All lines to a robot's wrist can be unplugged inside its elbow. This part holds the sockets and air unions there, behind a cover.

- It stands on two M4 bosses, 12 mm apart, one above the other. The housing's wall is 8.5 mm beyond them; the open room lies on the other side. From 6 mm below the lower boss the wall slopes inward, and 18 mm below that boss it stands 1.5 mm to the open side of the bosses' line.
- The plate goes in straight from the cover's side, past the boss of a cover screw. That boss is 12 mm across; its middle is 14 mm below the lower M4 boss and 4 mm to the open side.
- Power socket: 8.6 × 20.6 mm body, with a snap arm standing out 1.6 mm at each short end.
- Signal socket: 7 × 26 mm body, with the same arms.
- Both snap into a panel 2.5 mm thick, and have a rim 1.2 mm wide along each long side.
- Two air unions, thread M12 × 1, hexagon 14 across flats.
- A fitter pushes each connector with up to 30 N.
- All four must be reached from the same side.
- The plate comes out with two screws.

One per robot, 300 a year.

The snap sockets fix the thickness at 2.5 mm. In that thickness an M12 × 1 thread has only two and a half turns, so I choose steel rather than aluminium, and S355 for the narrow neck beside the power socket. The plate is laser-cut, tapped and zinc-plated.

It reaches out from the bosses to one side. From them come the power socket at 17 mm, the signal socket at 30 mm and the unions at 46 mm, one above the other and 17 mm apart. That leaves 2.8 mm between the sockets' rims and about 3 mm to the unions' hexagons. The windows are 8.9 × 24.0 and 7.3 × 29.4 mm.

Pushing a union bends the plate most at the power window's edge. The moment is 30 N × 33.5 mm = 1.0 N·m. Above the window 5 mm of metal remains, but below it the slanted edge leaves a neck of only 1.8 mm. If the upper strip bears the push alone, it bends at 1,000 / (5 × 2.5² / 6) = 192 MPa. The lower union, 24 mm below that strip, also twists it, with 30 × 24 / (0.246 × 5 × 2.5²) = 94 MPa of shear. Together that is √(192² + 3 × 94²) = 252 MPa, over the 235 at which S235 yields.

So a plate of S235 would be too weak at this neck. The slanted edge has no room to move outward, since it passes the cover screw's boss with only 0.9 mm to spare. The plate is therefore cut from S355, which yields at 355 MPa. The upper strip then holds the push even alone, at 252 / 355 = 71% of the yield.

At the signal window 3.3 mm of metal remains above and below. The lower strip takes 76% of a push on the lower union, and bends at 0.76 × 30 × 19.7 / (3.3 × 2.5² / 6) = 131 MPa.

The corner below the bosses is cut away, since it would run 7.5 mm into the sloping wall.

The model, in CadQuery:

```python
"""Coupling plate. It lies on its bosses at z = 0, with y upward; they are at x = 67, y = 60 and 72, so the origin is off the plate. The connectors are reached from +z."""

import cadquery as cq

CLEAR = {2.5: 2.9, 3: 3.4, 4: 4.5, 5: 5.5, 6: 6.6, 8: 9, 10: 11}  # through holes
BULKHEAD = 12
OBLONG_NOSES = {"Power": (6.6, 9.6), "Brake": (3, 11), "Wrist power": (6.6, 18.6), "Wrist signal": (5, 24)}
COUPLING_T = 2.5  # sheet of S355: S235 could yield beside the power window
COUPLING_SCREWS = [(67, 60), (67, 72)]
COUPLING_OUTLINE = [(11, 42), (52, 42), (60, 54), (73, 54), (73, 78), (11, 78)]
COUPLINGS = {"Wrist power": (50, 61), "Wrist signal": (37, 60)}
AIR_COUPLINGS = [(21, 68.5), (21, 51.5)]
SOCKET_WALL = 1


def socket_outline(kind):
    return [size + 2 * SOCKET_WALL for size in OBLONG_NOSES[kind]]


SOCKET_EAR = (4, 1.6)  # the width of a socket's two snap arms, and how far they stand out

plate = (
    cq.Workplane("XY")
    .polyline(COUPLING_OUTLINE)
    .close()
    .extrude(COUPLING_T)
    .edges("|Z")
    .fillet(3)
    .faces(">Z")
    .workplane(origin=(0, 0, COUPLING_T))
    .pushPoints(COUPLING_SCREWS)
    .hole(CLEAR[4])
    .pushPoints(AIR_COUPLINGS)
    .hole(BULKHEAD)
)

for kind, spot in COUPLINGS.items():
    width, length = socket_outline(kind)
    plate = (
        plate.pushPoints([spot])
        .rect(width + 0.3, length + 2 * SOCKET_EAR[1] + 0.2)
        .cutThruAll()
    )

result = plate
```
